Two slides in a coating machine, its table and its syringe pump, report the ends of their travel by interrupting fork light barriers. One piece should serve both, so 120 are needed a year.

It is held on a flat side face by two M3 screws, 7 apart along the travel. Take the middle between them as datum. The fork's mouth lies 9 below it on the table and 8 on the pump; the fork's floor lies 18 and 17 below. The fork is 5 wide, and its nearer wall stands 1.8 behind the plane of the mounting face.

At the end of the stroke the beam stands 9 beyond the datum on the table and 7.5 on the pump. It must still be free there. The table has to trip it before it has gone 3 further, where it meets rubber buffers; the pump within 1.

The table moves at up to 250 mm/s. Nothing touches the piece in use.

The two beams fix the width. On the pump, half the width must lie between 6.5 and 7.5; on the table, between 6 and 9. I take 14 overall, which trips 0.5 past the pump's stroke and 2 past the table's.

The blade reaches 15.5 below the screws. That puts it 6.5 into the table's fork and 7.5 into the pump's, and leaves 2.5 and 1.5 to their floors.

A flat piece is enough, because the mounting face already lies inside the fork's gap. At 1.52 thick it runs with 1.8 on one side and about 1.7 on the other.

Stainless 304 needs no coating, so laser cutting and tumbling finish it. The holes are 3.4, and the corners have a radius of 1.

The model, in build123d:

```python
"""Sensor flag. Its origin lies between its screws; the blade points to -y."""

from build123d import *

CLEARANCE = {3: 3.4, 4: 4.5, 5: 5.5, 6: 6.6, 8: 9}
SHEET = 1.52  # thickness
FLAG_PITCH = 7
FLAG_SIZE = (14, 19)
FLAG_EDGE = 3.5

with BuildPart() as flag:
    with BuildSketch():
        with Locations((0, FLAG_EDGE)):
            RectangleRounded(*FLAG_SIZE, 1, align=(Align.CENTER, Align.MAX))
        with GridLocations(FLAG_PITCH, 0, 2, 1):
            Circle(CLEARANCE[3] / 2, mode=Mode.SUBTRACT)
    extrude(amount=SHEET)

result = flag.part
```
